This is the lowest crosspiece of a free-standing blackboard, 200 a year. It ties the two posts together near the floor and keeps them parallel.

The posts' inner faces are 1,310 mm apart. Each post is 50 mm wide and 76 mm deep from front to back; the rail should stay within that depth. Centred in each inner face is a square-ended mortise, 14 mm front to back, 46.2 mm high and 42 mm deep. A 7.9 mm peg runs through post and joint from front to back, 25 mm behind the inner face, at mid-height of the mortise.

Children will stand on it: allow 300 N downwards anywhere along its length. The room is heated and dry in winter.

I use pine, 66 mm high and 38 mm thick, sawn to length and routed. With 300 N at mid-span and ends free to turn, the moment is 98 N m and the stress 3.6 MPa. If the posts held the ends quite rigid, the tenon's root would see up to 58 N m, or 12 MPa in 13.8 x 46 mm. Ordinary graded pine is good for 16, so the tenon decides, not the rail.

The tenon is 0.2 mm thinner and lower than its mortise, for glue, and at 40 mm it stops 2 mm short of the floor. That way the shoulders always close. They run all round, 12 mm at the faces and 10 mm above and below, and set the posts 1,310 mm apart.

An 8 mm hole takes the peg and leaves 11 mm of wood to the tenon's end. The tenon's ends are chamfered to enter easily, and the long edges eased to 1.5 mm.

The part in FreeCAD (millimetres):

```python
"""Lower rail."""

import FreeCAD as App
import Part
from FreeCAD import Vector

GLUE = 0.2  # a tenon is so much thinner and narrower than its mortise
LEAD = 1.5  # chamfer on the ends of the stand's tenons
EASE = 1.5  # radius on the long edges of rails, feet, pads and frame
PEG = 8
SPAN = 1310
POST_W = 50
POST_X = (SPAN + POST_W) / 2
RAIL_H, RAIL_T = 66, 38
RAIL_MORTISE, RAIL_TENON_W, RAIL_TENON_L = 14, 46, 40


def centred_box(length, width, height):
    corner = Vector(-length / 2, -width / 2, -height / 2)
    return Part.makeBox(length, width, height, corner)


rail = centred_box(SPAN, RAIL_T, RAIL_H)
rail = rail.makeFillet(EASE, [e for e in rail.Edges if e.BoundBox.XLength > 1])

tenon = centred_box(SPAN + 2 * RAIL_TENON_L, RAIL_MORTISE - GLUE, RAIL_TENON_W)
tenon = tenon.makeChamfer(LEAD, [e for e in tenon.Edges if e.BoundBox.XLength < 1])

rail = rail.fuse(tenon)
for x in (-POST_X, POST_X):
    rail = rail.cut(
        Part.makeCylinder(PEG / 2, RAIL_T, Vector(x, -RAIL_T / 2, 0), Vector(0, 1, 0))
    )

result = rail.removeSplitter()
Part.show(result)
```
